- Job: the visible foot of a rotary pipette stand. It holds the column upright and hides the weight plate.
- Datum: the plate's top face. The bench is 9 mm below.
- Plate: 178 mm across, 3 mm thick, with a 44 mm centre hole.
- Column, entering from below: 37.5 mm across at the datum, narrowing 0.6° a side. Three ears at 120° stand on the plate, 13 mm wide and 3 mm thick, with round ends centred 30.5 mm out.
- Three 3.5 × 16 thread-forming screws rise through plate and ears at those centres. They must clamp the ears.
- Room: 200 mm across, 50 mm above the datum.
- Loads: 0.3 N m of tilt and 60 N upward, both from the column.
- Spills running down the column must drain. Wiped with ethanol and dilute bleach; white.
- 20,000 a year.

The base is a cover and a socket in one, so I mould it in white ABS with a 2.5 mm wall. The 185 mm rim clears the plate by at least 0.5 mm all round and ends 1.5 mm above the bench. From the rim the top slopes up to the column, so drips run off.

The socket is drafted and wider than the column. Twelve crush ribs, 6 mm high and 0.2 mm tight, grip the column near the mouth, where they resist tilt best. Spills seep down between them and leave through the plate's hole.

Notches with 0.3 mm of play a side key the ears. Three 7 mm bosses with 2.8 mm pilot holes press on the ears and give each screw 10 mm of thread. Six 1.2 mm ribs stiffen the shell. They are cut back 3 mm out to a radius of 65 mm and touch the plate only beyond that, so the screws clamp the ears first.

The model, in CadQuery:

```python
"""Base. A flared shell. The column comes through its socket from below; spills drain between the crush ribs.
z = 0 is the rim's lower edge; the datum, the plate's top face, is at z = 7.5."""

from math import radians, tan
import cadquery as cq

WALL = 2.5
THIN_WALL = 2
DRAFT = 0.5  # ribs, bosses and tall walls
SEAT_DRAFT = 1
RIM_DRAFT = 3
EASE = 0.5  # broken edges
ROOT_R = 0.7  # inside corners
FIT_PLAY = 0.3
CRUSH_RIBS, CRUSH_R, CRUSH = 12, 0.8, 0.2  # ribs that grip the column, tight on the diameter
FOOT_H = 6
BALLAST_T = 3
DRAIN_D = 44
SCREWS = 3
SCREW_AT = 30.5
SCREW_L = 16
BASE_D, BASE_H, BASE_Z = 185, 39, 1.5
RIM_H, RIM_ROUND = 10, 2
FLARE_R, FLARE_H = 55, 20.5  # where the cone starts to sweep up
SOCKET_D = 37.5
SOCKET_WALL, MOUTH_H, GRIP_H = 1.6, 5, 6
BOSS_D, PILOT_D, PILOT_L = 7, 2.8, 18
RIBS, RIB_T, RIB_L, RELIEF_R = 6, 1.2, 60, 65
COLUMN_D = 37.5
COLUMN_TAPER = 0.6
COLUMN_BORE = 33.5
EAR_W, EAR_T = 13, 3
COLUMN_Z = FOOT_H + BALLAST_T
BALLAST_SEAT = COLUMN_Z - BASE_Z


def lean(height, angle=DRAFT):
    """How far a drafted face moves over a height."""
    return height * tan(radians(angle))


def corner(x, y):
    return cq.selectors.NearestToPointSelector((x, y, 0))


def ears(play=0):
    """The outline of the column's ears, one at each base screw."""
    return (
        cq.Sketch()
        .parray(SCREW_AT / 2, 0, 360, SCREWS)
        .slot(SCREW_AT, EAR_W + 2 * play)
        .reset()
        .circle(COLUMN_BORE / 2 + EASE, mode="s")
    )


def crush_ribs(d, z, height, taper=0):
    """Ribs in a bore, from z upward, that grip a shaft which is d across at z and narrows by its taper."""
    rib = cq.Solid.extrudeLinear(
        cq.Wire.makeCircle(CRUSH_R, cq.Vector(0, 0, z), cq.Vector(0, 0, 1)),
        [],
        cq.Vector(-lean(height, taper), 0, height),
    )
    return (
        cq.Workplane()
        .polarArray((d - CRUSH) / 2 + CRUSH_R, 180 / CRUSH_RIBS, 360, CRUSH_RIBS)
        .eachpoint(lambda loc: rib.moved(loc), True)
    )


rim, mouth, waist_z = BASE_D / 2, SOCKET_D / 2, BASE_H - MOUTH_H
rim_top = rim - lean(RIM_H, RIM_DRAFT)
waist = mouth - lean(MOUTH_H, SEAT_DRAFT)
entry = waist + lean(waist_z - BALLAST_SEAT, SEAT_DRAFT)
crown, apex = (mouth + ROOT_R, BASE_H), (entry + SOCKET_WALL + lean(waist_z), BASE_H - MOUTH_H)
grip_z = waist_z - GRIP_H
pilot = PILOT_D / 2 + lean(SCREW_L - BALLAST_T - EAR_T) / 2  # true to size halfway along the thread

# underside with ribs and screw bosses
outline = (
    cq.Workplane()
    .polyline([
        apex, (entry + SOCKET_WALL, BALLAST_SEAT), (0, BALLAST_SEAT), (0, 0),
        (rim - WALL, 0), (rim_top - WALL, RIM_H - THIN_WALL),
    ])
    .lineTo(FLARE_R, FLARE_H - WALL)
    .tangentArcPoint(apex, relative=False)
    .close()
    .val()
)
section = (
    cq.Sketch()
    .face(outline)
    .vertices(corner(rim, RIM_H)).fillet(ROOT_R).reset()
    .vertices(corner(*apex)).fillet(ROOT_R).reset()
)
ribs = (
    cq.Workplane(origin=(0, 0, BALLAST_SEAT))
    .polarArray(entry, 0, 360, RIBS)
    .rect(RIB_L, RIB_T, centered=(False, True))
    .extrude(BASE_H, taper=-DRAFT)
)
boss = cq.Solid.makeCone(BOSS_D / 2, BOSS_D / 2 + lean(BASE_H), BASE_H)
bosses = (
    cq.Workplane(origin=(0, 0, BALLAST_SEAT))
    .polarArray(SCREW_AT, 0, 360, SCREWS)
    .eachpoint(lambda loc: boss.moved(loc), True)
)
hollow = cq.Workplane("XZ").placeSketch(section).revolve(360, (0, 0, 0), (0, 1, 0)).cut(ribs).cut(bosses)

outline = (
    cq.Workplane()
    .polyline([
        crown, (mouth, BASE_H), (waist, waist_z), (entry, BALLAST_SEAT),
        (entry, 0), (rim, 0), (rim_top, RIM_H),
    ])
    .lineTo(FLARE_R, FLARE_H)
    .tangentArcPoint(crown, relative=False)
    .close()
    .val()
)
section = (
    cq.Sketch()
    .face(outline)
    .vertices(corner(rim, RIM_H)).fillet(RIM_ROUND).reset()
    .vertices(corner(mouth, BASE_H)).fillet(EASE).reset()
)
base = cq.Workplane("XZ").placeSketch(section).revolve(360, (0, 0, 0), (0, 1, 0)).cut(hollow)

# only the ribs' ends meet the ballast, so the screws always clamp the ears
relief = (
    cq.Sketch()
    .circle(RELIEF_R)
    .circle(DRAIN_D / 2, mode="s")
    .face(ears(FIT_PLAY))  # notches that key the column
)
base = base.cut(cq.Workplane().placeSketch(relief).extrude(BALLAST_SEAT + EAR_T))

pilot_hole = cq.Solid.makeCone(pilot, pilot - lean(PILOT_L), PILOT_L)
pilots = (
    cq.Workplane(origin=(0, 0, BALLAST_SEAT + EAR_T))
    .polarArray(SCREW_AT, 0, 360, SCREWS)
    .eachpoint(lambda loc: pilot_hole.moved(loc), True)
)
base = (
    base.cut(pilots)
    .edges("%CIRCLE")
    .filter(lambda e: abs(e.radius() - pilot) < 1e-3)
    .chamfer(EASE)
)
base = base.union(
    crush_ribs(COLUMN_D - 2 * lean(grip_z - BALLAST_SEAT, COLUMN_TAPER), grip_z, GRIP_H, COLUMN_TAPER)
)

result = base
```
